This foot carries a 133 g action camera in a removable hood on a quadcopter's nose. Datum: on the deck, midway between the front screws; y aft, z up.

M3 screws with 9.5 mm washers come from above at (±21, 0) and (±24, 41).

The hood's face leans back 28 degrees through the line y -3, z 18. From that line, "up" runs along the face and "behind" square to it:
- The hood's flat underside is 2.5 mm down. From 27 mm behind, the hood is cut level instead, 3 mm above the deck. Two tongues, 8 mm wide, 3 mm thick and 1.5 mm long, hang from it at x ±17, 19.5 mm behind.
- The camera's back is 29.6 mm behind. Foam strips, squeezed to 2 mm, press it forward. Its cooling fins, 19 x 24 mm, are centred 27 mm up and need air.
- An M3 thumb screw comes down at x 0, 36.6 mm behind; its tab's underside is 51.1 mm up.

The battery starts at y 65. Full throttle loads the camera with 7.6 N; crashes add knocks. 50 a year.

The foot stays on the aircraft while the hood comes and goes, so it must locate the hood without tools. I sinter it in PA12, which takes knocks and allows the sloping faces and slots in one piece.

A 3 mm base spreads over the four screws, all reachable from above while the hood is off. In front a wedge rises to the hood's underside. Two slots in it catch the tongues, with 0.3 mm of play beside and below them; the foam keeps the tongues against the slots' front faces.

Behind the camera stands a sloping back, 3 mm thick and 38 mm wide. It lies 31.6 mm behind the face, which leaves the foam its 2 mm. A window of 22 x 30 mm bares the cooling fins. Two 4 mm gussets prop the back from behind.

At its top a block holds a brass M3 insert for the thumb screw, since a thread in nylon would wear with daily use.

The model, in CadQuery:

```python
"""Cradle foot. Foot, wedge and back of the cradle. Its hood is a piece of its own, as a stiff print won't fold aside for the screws or the camera"""

import cadquery as cq

M3_CLEAR = 3.4
INSERT_D, INSERT_L = 4, 5  # brass heat-set insert M3
NOSE_X, NOSE_Y = 21, -152
BULKHEAD_X, BULKHEAD_Y = 24, -111
CRADLE_POSTS = [(s * x, y) for x, y in ((NOSE_X, NOSE_Y), (BULKHEAD_X, BULKHEAD_Y)) for s in (1, -1)]
FOOT_T = 3
CRADLE_AT, CRADLE_TILT = (0, -3, 18), 28
ACTION_CAMERA = (52.4, 51.2, 28)
ACTION_PLAY = 0.2
CRADLE_LOW = -2.5
CRADLE_WALL = 1.6
BACK_T = 3
ACTION_Y = 25.3
CRADLE_DEPTH = CRADLE_WALL + ACTION_CAMERA[2]
FOAM = (7, 36, 3)
FOAM_SQUEEZE = 1
BACK_Z, BACK_TOP = -CRADLE_DEPTH - FOAM[2] + FOAM_SQUEEZE, ACTION_Y + ACTION_CAMERA[1] / 2 + ACTION_PLAY
BACK_OUTLINE, BACK_WINDOW = [(19, -1, 0), (19, BACK_TOP, 5)], (22, 30, 5)
TAB_W = 16
TAB_L = 10
HOOK = (8, 1.5, 3)
HOOK_X = 17
HOOK_Z = -19.5
FOOT_OUTLINE = [(9.5, 12.5, 8), (13.5, -8, 4), (28.2, -8, 5.5), (32.3, 43, 6), (24, 52, 6)]


def rounded(corners):
    """A polygon from (x, y) or (x, y, corner radius)."""
    points = [c[:2] for c in corners]
    shape = cq.Sketch().polygon(points + points[:1])
    for x, y, radius in (c for c in corners if len(c) > 2 and c[2]):
        shape = shape.reset().vertices(cq.selectors.NearestToPointSelector((x, y, 0))).fillet(radius)
    return shape.reset()


def both_sides(half):
    """The outline whose half at +x is given."""
    return rounded(half + [(-c[0], *c[1:]) for c in reversed(half) if c[0]])


CRADLE_PLACE = cq.Location(CRADLE_AT, (90 - CRADLE_TILT, 0, 0))
KNOB_SEAT = cq.Location((0, BACK_TOP, BACK_Z - TAB_L / 2), (-90, 0, 0))  # the top of the back, z along the thumb screw

foot = cq.Workplane("XY").placeSketch(both_sides(FOOT_OUTLINE)).extrude(FOOT_T).faces(">Z").edges().chamfer(0.8)

cradle_floor = cq.Plane(CRADLE_PLACE * cq.Location((0, CRADLE_LOW, 0), (-90, 0, 0)))
wedge = (
    cq.Workplane("XY")
    .placeSketch(both_sides([(9, 13, 7), (11, 7.5, 1), (23, 7.5, 3), (26.5, 22)]))
    .extrude(12)
    .cut(cq.Workplane(cradle_floor).rect(200, 200).extrude(50))
)
foot = foot.union(wedge)

back_plane = cq.Plane(CRADLE_PLACE * cq.Location((0, 0, BACK_Z)))
window = (
    cq.Workplane(back_plane)
    .center(0, ACTION_Y + 1)  # over the cooling fins
    .placeSketch(cq.Sketch().rect(*BACK_WINDOW[:2]).vertices().fillet(BACK_WINDOW[2]).reset())
    .extrude(-BACK_T)
)
back = cq.Workplane(back_plane).placeSketch(both_sides(BACK_OUTLINE)).extrude(-BACK_T).cut(window)
foot = foot.union(back)

for side in (1, -1):  # gussets
    gusset = (
        cq.Workplane("YZ", origin=(side * 16, 0, 0))
        .placeSketch(rounded([(27, 1), (49, 1), (49, 43), (47.5, 43.5)]))
        .extrude(2, both=True)
    )
    foot = foot.union(gusset)

knob_plane = cq.Plane(CRADLE_PLACE * KNOB_SEAT)
foot = foot.union(cq.Workplane(knob_plane).rect(TAB_W, TAB_L).extrude(-(INSERT_L + 3)))
foot = foot.cut(cq.Workplane(knob_plane).circle(INSERT_D / 2).extrude(-(INSERT_L + 1.5)))

hooks = (  # the foam presses the tongues against the front faces
    cq.Workplane(cq.Plane(CRADLE_PLACE * cq.Location((0, 0, HOOK_Z - 0.3))))
    .pushPoints([(side * HOOK_X, CRADLE_LOW) for side in (1, -1)])
    .box(HOOK[0] + 0.6, 2 * HOOK[1] + 0.6, HOOK[2] + 0.6)
)
foot = foot.cut(hooks)

screws = (
    cq.Workplane("XY")
    .pushPoints([(x, y - NOSE_Y) for x, y in CRADLE_POSTS])
    .circle(M3_CLEAR / 2)
    .extrude(FOOT_T)
)
foot = foot.cut(screws)

result = foot
```
